The sprung base of a shaker is ballasted with a pile of flat plates, and this is the lowest. It should add at least 1.6 t. The datum is the centre of its top face.

The next plate up is 1524 mm square and lies flat on it; keep to that outline. Twelve brackets, each 294 mm wide, are bolted to the edges of the two plates above, three a side, in the middle and 562 mm either side of it; their backs also lie against the top 11.6 mm of this plate's edges. Twelve M24 studs clamp the pile from above and end in this part. On each side they stand 733 mm from the centre line, at 255 mm either side of the middle, and there is one at each corner (733, 733). Two 20 mm pins, 60 mm long, locate the next plate at (600, 600) and (−600, −600), half their length in each plate.

When the air is let out, the base lands on twelve 50.8 mm posts under the edges, 725 mm from the centre lines, with 12 kN on each. No mill here takes a plate of this weight. Twelve a year.

Mass is the job, so this is plain S235 plate, 1524 mm square and 101.6 mm thick: 1.85 t. It is flame-cut, its edges are ground flush with the next plate's where the brackets lie, and its faces stay as rolled because no mill can take it.

The studs end here, so their holes are blind: M24, tapped 46 mm deep from the top. On the underside, a post's 12 kN on 2027 mm² is only 6 MPa.

The two pin holes are reamed to 20 mm and 30 mm deep, half a pin. Two pins are enough to place the next plate; the studs do the clamping.

The model, in CadQuery:

```python
"""Stack bottom. The origin is the centre of the underside; the brief's datum, the centre of the top face, lies at z = 101.6."""

import cadquery as cq

PITCH = {5: 0.8, 6: 1, 8: 1.25, 10: 1.5, 12: 1.75, 16: 2, 20: 2.5, 24: 3}
DRILL_POINT = 0.3  # height of a 118 degree point, in diameters


def drill(part, at, d, depth):
    """Cuts pointed holes down from the part's workplane; the depth is to the shoulder."""
    bit = (
        cq.Workplane("XZ")
        .polyline([(0, 0), (d / 2, 0), (d / 2, -depth), (0, -depth - DRILL_POINT * d)])
        .close()
        .revolve(360, (0, 0), (0, 1))
        .val()
    )
    return part.pushPoints(at).eachpoint(lambda loc: bit.moved(loc), True, "cut")


def tapped(part, at, thread, length):
    pitch = PITCH[thread]
    depth = round(length + 3 * pitch)
    part = drill(part, at, round(thread - pitch + 0.01, 1), depth)
    return part.pushPoints(at).hole(thread, length)


def reamed(part, at, d, depth):
    part = drill(part, at, round(d) - (0.2 if d < 13 else 0.5), depth)
    return part.pushPoints(at).hole(d, depth)


def both(size, middle=0):
    return (middle - size, middle + size)


def around(at):
    """The same points on all four sides."""
    return [p for x, y in at for p in ((x, y), (-y, x), (-x, -y), (y, -x))]


STACK = 1524
STACK_THICK = 101.6
TIE_R = 733
TIE_U = 255
STACK_PIN = (20, 60)
STACK_PIN_XY = 600

tie_spots = around([(TIE_R, u) for u in (-TIE_U, TIE_U, TIE_R)])
stack_pin_spots = [(v, v) for v in both(STACK_PIN_XY)]

length = STACK
width = STACK
thickness = STACK_THICK

# The workplane stays on the top face, where all holes start
part = cq.Workplane("XY", origin=(0, 0, thickness)).rect(length, width).extrude(-thickness)
part = tapped(part, tie_spots, 24, 46)
part = reamed(part, stack_pin_spots, STACK_PIN[0], STACK_PIN[1] / 2)

result = part
```
